- Clamps a cable swivel on a fixtured tool; a fitter slackens it to aim the cable outlet.
- It sits on a washer whose flat top face, the datum, is 12 mm across. The washer has an 8.25 mm hole, open for 12 mm below that face.
- The rod in that hole has an M6 x 1 thread, 7.5 mm long. Its tip lies 3.5 mm below the datum and its 7 mm hexagon begins 12.5 mm below.
- Tightened with 8 N m, for 6.3 kN.
- Oil mist must not creep along the thread into the swivel, which holds live wires.
- Neighbouring tools can hide it from the side, so it should also turn from above.
- 300 a year.

The rod ends below the washer's face, so an ordinary nut wouldn't reach it. This one has an 8 mm neck that goes 10.5 mm down the hole and meets the thread there, with about 7 mm engaged. The neck's wall around the M6 thread has (8² − 6²) × π/4 = 22 mm², so 6.3 kN gives 286 MPa. That suits 42CrMo4, turned and blackened.

The thread is blind: 9 mm deep from below, with the drill ending 1.6 mm short of the socket above. Both holes must be finished with flat-ended cutters, as drawn: the points of ordinary drills, 1.5 mm long each, would meet and let the oil through. No path then leads through the nut. It has 2 mm of thread beyond the rod's tip, but the rod's own thread ends 0.5 mm below the neck, so the travel for clamping is 0.5 mm. That is enough, as the rod stretches by less than 0.1 mm.

The head is 5.5 high, with a hexagon 10 across flats milled on an 11 mm round, so it stays inside the washer's face. A 5 mm hexagon socket, 3 deep, lets a key turn it from above.

CAD program (CadQuery, mm):

```python
"""Lock nut."""

import math
import cadquery as cq

PITCH = {2.5: 0.45, 3: 0.5, 4: 0.7, 5: 0.8, 6: 1, 8: 1.25}
LOCK_NUT_HEX = 10
LOCK_NUT_HEAD = 5.5
LOCK_NUT_NECK = 10.5
LOCK_NUT_TAP, LOCK_NUT_KEY, LOCK_NUT_KEY_L = (6, 9), 5, 3  # blind, so that no oil mist creeps through along the thread


def across_corners(across_flats):
    return across_flats / math.cos(math.pi / 6)


def tapped(piece, face, d, depth):
    """A blind tapped hole, with the drilled run-out under the thread."""
    return (
        piece
        .faces(face).workplane().hole(d, depth)
        .faces(face).workplane().hole(d - PITCH[d], depth + 1.6 * PITCH[d])
    )


hexagon = cq.Workplane("XY").polygon(6, across_corners(LOCK_NUT_HEX)).extrude(LOCK_NUT_HEAD)
head = (
    cq.Workplane("XY")
    .circle(11 / 2).extrude(LOCK_NUT_HEAD)
    .faces(">Z").chamfer(0.4)
    .intersect(hexagon)
)
neck = (
    cq.Workplane("XY")
    .circle(8 / 2).extrude(-LOCK_NUT_NECK)
    .faces("<Z").chamfer(0.3)
)

piece = tapped(head.union(neck), "<Z", *LOCK_NUT_TAP)
piece = (
    piece
    .faces(">Z").workplane().hole(LOCK_NUT_KEY + 0.1, LOCK_NUT_KEY_L + 0.8)
    .faces(">Z").workplane()
    .polygon(6, across_corners(LOCK_NUT_KEY + 0.05)).cutBlind(-LOCK_NUT_KEY_L)
)

result = piece
```
